- Cross shaft of a crane trolley: takes torque from a gearbox and drives a pinion at each side.
- Datum: the trolley's middle, positive toward the gearbox.
- Pinions: 35 mm bore with a 10 mm keyway, each 50 mm long, from 69 to 119 mm on both sides.
- Bearing: a 35 × 72 × 17 ball bearing from −124 to −141 mm. A 5 mm spacer ring lies between it and the pinion.
- Gearbox: a 30 mm hollow shaft with an 8 mm keyway, from 144 to 264 mm. It supports this end, and is retained on the shaft from outside.
- Peak torque 172 N m, both ways. One pinion may have to take it all.
- Fitted from the bearing's end.
- Twenty a year.

Bores fix the ends, so the design lies in how things are held along the shaft. The middle is 42 mm thick and 138 mm long. Its two shoulders stop the pinions at ±69 mm. A retaining ring holds the gearbox-side pinion. On the other side, one ring outside the bearing holds bearing, spacer and pinion together.

The gearbox seat is the thinnest place. Taking only the 26 mm left beneath its 4 mm keyseat, 172 N m gives 50 MPa of shear, which C45 carries without hardening.

Two 40 mm keyseats serve the pinions, and a 70 mm one the gearbox. The shaft ends at 262 mm, 2 mm inside the hollow shaft, so a disc on its M10 end thread can clamp the gearbox against the shoulder. It is turned and milled, then ground on its seats.

The model, in build123d:

```python
"""Pinion shaft."""

import math
from collections import namedtuple
from build123d import *

Key = namedtuple("Key", "w h length sunk proud")
Shaft = namedtuple("Shaft", "start steps grooves keys tapped")
X = Vector(1, 0, 0)
Z = Vector(0, 0, 1)
EDGE = 1  # chamfer of turned edges, the lead-in of every seat
PITCH = {5: 0.8, 6: 1, 8: 1.25, 10: 1.5, 12: 1.75, 16: 2, 20: 2.5, 24: 3}
BEARING_D = 35
BEARING_W = 17
SHAFT_GROOVE_D = 33
SHAFT_GROOVE = 1.6
RING_W = 5
DRIVE_SEAT_D = 30
DRIVE_SEAT = 118
DRIVE_KEY = Key(8, 7, 70, 4, 3.3)
PINION_KEY = Key(10, 8, 40, 5, 3.3)
PLATE_Y = 137
STUD_TIP = 5
PINION_Y = 119
PINION_W = 29
PINION_HUB = (52, 21)
CROSS_SHAFT_D = 42
GEARBOX_FLANGE = (240, 12)
TRAVEL_HOLLOW = (45, 5)


def stepped(steps, bore=False, start=0, edge=EDGE):
    """The (radius, z) corners of a run of (diameter, length) steps, with every sharp edge chamfered."""
    way, z, points = -1 if bore else 1, start, []
    for k, (d, length) in enumerate(steps):
        r = d / 2
        before, after = (way * (d - steps[n][0]) > 2 * edge if 0 <= n < len(steps) else True for n in (k - 1, k + 1))
        points += [(r - way * edge, z), (r, z + edge)] if before else [(r, z)]
        z += length
        points += [(r, z - edge), (r - way * edge, z)] if after else [(r, z)]
    return points


def tapped(d, depth, z, way):
    """The corners of a blind tapped hole on the axis, from its mouth at z to the drill's point."""
    core = (d - PITCH[d]) / 2
    floor = depth + 3 * PITCH[d]
    return [
        (r, z + way * s)
        for r, s in [(d / 2 + EDGE, 0), (d / 2, EDGE), (d / 2, depth), (core, depth), (core, floor), (0, floor + core / math.tan(math.radians(59)))]]


def half_section(outside, inside=None):
    """The face that is revolved: an outside profile, and a bore or the axis."""
    with BuildSketch(Plane.XZ) as sketch:
        Polygon(*outside, *(inside or [(0, outside[0][1]), (0, outside[-1][1])])[::-1], align=None)
    return sketch.sketch


def band(inner, outer, z0, z1):
    """The half section of a plain ring or groove."""
    return half_section([(outer / 2, z0), (outer / 2, z1)], [(inner / 2, z0), (inner / 2, z1)])


def keyseat(key, d, z, side=1):
    """The outline of a keyseat, on its floor on the +x or -x side of a shaft."""
    with BuildSketch(Plane((side * (d / 2 - key.sunk), 0, z), x_dir=Z, z_dir=side * X)) as sketch:
        SlotOverall(key.length, key.w)
    return sketch.sketch


DRIVE_TAP = (10, 22)
PINION_LENGTH = PINION_W + PINION_HUB[1]
PINION_SHOULDER, PINION_KEY_AT = PINION_Y - PINION_LENGTH, PINION_Y - PINION_LENGTH / 2
PINION_BEARING, GEARBOX_SHOULDER = PINION_Y + RING_W, PLATE_Y + GEARBOX_FLANGE[1] - TRAVEL_HOLLOW[1]
PINION_TAIL = PINION_BEARING + BEARING_W + STUD_TIP
PINION_SHAFT = Shaft(
    -PINION_TAIL,
    [(BEARING_D, PINION_TAIL - PINION_SHOULDER), (CROSS_SHAFT_D, 2 * PINION_SHOULDER), (BEARING_D, GEARBOX_SHOULDER - PINION_SHOULDER), (DRIVE_SEAT_D, DRIVE_SEAT)],
    (-PINION_BEARING - BEARING_W - SHAFT_GROOVE, PINION_Y),
    [*[(PINION_KEY, BEARING_D, s * PINION_KEY_AT) for s in (-1, 1)], (DRIVE_KEY, DRIVE_SEAT_D, GEARBOX_SHOULDER + DRIVE_SEAT / 2)], True)
shaft = PINION_SHAFT

with BuildPart() as part:
    outside = stepped(shaft.steps, start=shaft.start)
    end = outside[-1][1]
    revolve(half_section(outside, [(0, shaft.start), *tapped(*DRIVE_TAP, end, -1)[::-1]] if shaft.tapped else None), Axis.Z)
    for z in shaft.grooves:
        revolve(band(SHAFT_GROOVE_D, BEARING_D + 2, z, z + SHAFT_GROOVE), Axis.Z, mode=Mode.SUBTRACT)
    for key, d, z in shaft.keys:
        extrude(keyseat(key, d, z), key.h, mode=Mode.SUBTRACT)

result = part.part
```
